- Turns 8 mm of piston travel into 4 mm at each of three gripper jaws. Datum: axis and the head's front face, z = 0, jaws closed.
- Three slider hooks at 120°: T-heads 7 mm wide and 2.3 mm thick on 3.1 mm webs. Their inner faces stand 3.26 mm from the axis at z = 0 and lean outward 1 in 2 toward the rear.
- Body cavity: 25.6 mm circle with three flats 9.5 mm from the axis, midway between the hooks; floor at z = −9.2.
- A 12 mm guide bore and lip seal follow behind the cavity. The seal comes first, and its wiper lip starts at z = −9.3. The rear end, at z = −29.7, sits in a 12 mm piston socket and takes an M5 bolt.
- Loads at 8 bar: 915 N of pull, and up to 1,140 N outward on one hook.
- Moist air and coolant; one million strokes.
- 800 a year, in a shop without wire erosion.

A sealed rod in moist air has to be both hard and rust-resistant, so head and rod are one piece of stainless 420, turned, milled and hardened.

The head is 25 mm across and 8 mm high, which leaves 1.2 mm above the cavity floor. Its three flats run on the cavity's flats. They keep the grooves in line with the hooks and take the side load when one jaw carries everything.

The T-grooves are 8 mm wide and 2.4 mm deep, with a 4.1 mm neck, so a hook has 0.1 mm of play across its thickness. Their corners have 0.5 mm radii because every grip loads them, and the 7 mm hook bears between those radii. At the head's rear the groove floor is 7.2 mm from the axis, outside the 6 mm rod radius, so a milling cutter can run straight out.

Only the rod and flats are ground after hardening. A relief under the head lets the wheel run out, and a lead at the rod's end eases it through the seal.

The model, in CadQuery:

```python
"""Wedge. z = 0 is the top of the head.

CAVITY_FLOOR, ROD_SEAL_Z, BORE_FLOOR, WEDGE_TOP, PISTON_FRONT and ROD_END are heights from the body's front face,
which lies 8.3 mm ahead of the head with the jaws closed.
"""

import math
import cadquery as cq

JAWS = 3
JAW_ANGLES = [360 / JAWS * k for k in range(JAWS)]
BETWEEN_JAWS = 180 / JAWS
JAW_STROKE = 4
PISTON_STROKE = 8
SLOPE = JAW_STROKE / PISTON_STROKE
WEDGE_ANGLE = math.degrees(math.atan(SLOPE))
PLAY = 0.05  # of running fits
ANODISE = 0.025  # half of the hard coat grows outward on each face, so a slot or bore closes by this much
GUIDE_PLAY = PLAY + ANODISE  # of all that fits in the body, before anodising
EDGE = 0.3  # lead-ins and broken edges
DRILL_POINT = 140
PITCH = {2.5: 0.45, 3: 0.5, 5: 0.8}
CAVITY_FLATS = 9.5  # from the axis; they guide the wedge's head and take its side load
CAVITY_FLOOR = -17.5
ROD_D = 12
ROD_SEAL_Z = CAVITY_FLOOR - 1
ROD_GROOVE_W = 4.5
ROD_LAND = 3.5  # the wedge's second guide, on the clean side of the seal
BORE_FLOOR = ROD_SEAL_Z - ROD_GROOVE_W - ROD_LAND
WEDGE_D = 25
WEDGE_FLATS = CAVITY_FLATS - GUIDE_PLAY / 2
WEDGE_CORNER = 4
WEDGE_H = 8
WEDGE_TOP = -0.3 - PISTON_STROKE
GROOVE_FLOOR = 3.2  # radius at the wedge's top face
GROOVE_W = 8
GROOVE_T = 2.4  # square to the slope
GROOVE_NECK_W = 4.1
ROOT_FILLET = 0.5  # in the corners of groove and hook, which every grip loads
ROD_RELIEF = (0.2, 1)  # depth and width of the grinding relief, which never reaches the wiper
ROD_LEAD = (0.4, 1)  # radial, axial
BOLT_M = 5
BOLT_THREAD = 10
PISTON_HUB_H = 0.5
PISTON_FRONT = BORE_FLOOR - PISTON_STROKE - PISTON_HUB_H
PISTON_SOCKET = 3.5
ROD_END = PISTON_FRONT + PISTON_HUB_H - PISTON_SOCKET


def point_length(d):
    """Length of a drill's point."""
    return d / 2 / math.tan(math.radians(DRILL_POINT / 2))


def tap_drill(m):
    return m - PITCH[m]


def drill_depth(m, thread):
    """Depth at full diameter under a blind thread."""
    return thread + 2 * PITCH[m]


def turned(profile):
    """A solid of revolution about Z from (radius, z) corners."""
    return cq.Workplane("XZ").polyline(profile).close().revolve(360, (0, 0, 0), (0, 1, 0))


def stepped(d, core, length, depth):
    """The room of a blind hole that runs from z = 0 downward, drilled to core and then reamed or tapped to d over length, with a lead-in."""
    return turned([(0, 0), (d / 2 + EDGE, 0), (d / 2, -EDGE), (d / 2, -length), (core / 2, -length), (core / 2, -depth), (0, -depth - point_length(core))])


def tapped(m, thread):
    return stepped(m, tap_drill(m), thread, drill_depth(m, thread))


def on_rim(angle):
    """A point on the head's circle."""
    a = math.radians(angle)
    return WEDGE_D / 2 * math.cos(a), WEDGE_D / 2 * math.sin(a)


def wedge_outline():
    """The wedge's head seen along the axis: a circle with three flats."""
    half_arc = BETWEEN_JAWS - math.degrees(math.acos(WEDGE_FLATS / (WEDGE_D / 2)))
    outline = cq.Workplane("XY").moveTo(*on_rim(JAW_ANGLES[-1] + half_arc))
    for angle in JAW_ANGLES:
        outline = (
            outline.lineTo(*on_rim(angle - half_arc))
            .threePointArc(on_rim(angle), on_rim(angle + half_arc))
        )
    return outline.close()


rod, end = (ROD_D - GUIDE_PLAY) / 2, ROD_END - WEDGE_TOP
deep, wide = ROD_RELIEF
wedge = (
    wedge_outline()
    .extrude(-WEDGE_H)
    .edges("|Z").fillet(WEDGE_CORNER)
    .faces("|Z").edges().chamfer(EDGE)
)
wedge = wedge.union(turned([
    (0, -WEDGE_H), (rod - deep, -WEDGE_H), (rod - deep, -WEDGE_H - wide), (rod, -WEDGE_H - wide),
    (rod, end + ROD_LEAD[1]), (rod - ROD_LEAD[0], end), (0, end),
]))
wedge = wedge.cut(tapped(BOLT_M, BOLT_THREAD).rotate((0, 0, 0), (1, 0, 0), 180).translate((0, 0, end)))

# Three sloping T-grooves, milled: the shop has no wire erosion
neck = cq.Workplane("XY").box(WEDGE_D / 2, GROOVE_NECK_W, 4 * WEDGE_H, centered=(False, True, True))
groove = (
    cq.Workplane("XY")
    .box(GROOVE_T, GROOVE_W, 4 * WEDGE_H, centered=(False, True, True))
    .edges("|Z").fillet(ROOT_FILLET)
    .union(neck)
    .rotate((0, 0, 0), (0, 1, 0), -WEDGE_ANGLE)
    .translate((GROOVE_FLOOR, 0, 0))
)
for angle in JAW_ANGLES:
    wedge = wedge.cut(groove.rotate((0, 0, 0), (0, 0, 1), angle))

result = wedge
```
